- Keeps two battery packs, 5.8 kg together, from sliding forward in a drone's pod.
- Datum: the packs' front faces, on the centreline, at floor level.
- The packs stand side by side, 124 mm wide in all, and their length varies by 2 mm either way.
- Each has a pull loop on its front face, from 40 to 80 mm above the floor.
- The floor has M4 threads 30 mm each side, 14 ahead of datum, and ends 30 ahead.
- Boards at the sides stand 131 mm apart.
- Load: take 3.8 g along the pod, 216 N.
- The packs slide forward before they lift out, so crews remove this part at each change. 40 a year.

This is an angle bracket: a 4 mm foot, 90 mm wide, and a 3 mm upright that ends 24 mm above the floor, well below the pull loops. If the packs press evenly on the upright, 216 N bends it at about 16 MPa even without help; three gussets stiffen it.

Two slots let the foot move 3 mm either way, so it can be pushed up against packs of any length in the given range. They run along the push, so at a coefficient of 0.2 friction would need 540 N from each M4. Its head alone covers only 9 mm² beside the slot, and 58 MPa is too much for nylon. Under bare heads the bracket therefore slips at full load until the slots' ends stop it, which lets the shortest packs slide 5 mm. So each screw has a washer 12 mm wide and 1 mm thick under its head, and crews tighten it to 1 N m. The washer covers 60 mm² beside the slot, and the M4 presses with about 1,250 N at 21 MPa. Nylon creeps under a screw, but even if half of this force is lost, about 620 N is left, and the bracket holds.

Sintered PA12 suits 40 a year, without a tool.

The model, in FreeCAD:

```python
"""Pack stop. Its slots take up the scatter in the packs' length.

The origin lies midway between the screws at floor level, 14 mm ahead of the packs' front faces; y points toward the packs, z up.
"""

import FreeCAD as App
import Part
from FreeCAD import Vector

STOP_Y = -229
PACK_Y = -215
STOP_SCREW_X = 30
STOP_TRAVEL = 6
CLEAR = {2: 2.2, 3: 3.4, 4: 4.5, 5: 5.3, 6: 6.6}


def prism(points, x, width):
    """Extrude a (y, z) profile over a width centred on x."""
    corners = [Vector(x - width / 2, y, z) for y, z in points]
    return Part.Face(Part.makePolygon(corners + corners[:1])).extrude(Vector(width, 0, 0))


def slot(x, travel, width, height):
    """A slot along y, centred on x, from the floor up."""
    r = width / 2
    y = travel / 2
    wire = Part.Wire([
        Part.LineSegment(Vector(x + r, -y, 0), Vector(x + r, y, 0)).toShape(),
        Part.Arc(Vector(x + r, y, 0), Vector(x, y + r, 0), Vector(x - r, y, 0)).toShape(),
        Part.LineSegment(Vector(x - r, y, 0), Vector(x - r, -y, 0)).toShape(),
        Part.Arc(Vector(x - r, -y, 0), Vector(x, -y - r, 0), Vector(x + r, -y, 0)).toShape(),
    ])
    return Part.Face(wire).extrude(Vector(0, 0, height))


reach = PACK_Y - STOP_Y
stop = prism([(-12, 0), (reach, 0), (reach, 24), (reach - 3, 24), (reach - 3, 4), (-12, 4)], 0, 90)
ribs = [prism([(-12, 4), (reach - 3, 4), (reach - 3, 24)], x, 3) for x in (-42, 0, 42)]
stop = stop.multiFuse(ribs).removeSplitter()
for x in (-STOP_SCREW_X, STOP_SCREW_X):
    stop = stop.cut(slot(x, STOP_TRAVEL, CLEAR[4], 4))  # under each screw's head a washer 12 x 1 bridges the slot

result = stop
Part.show(result)
```
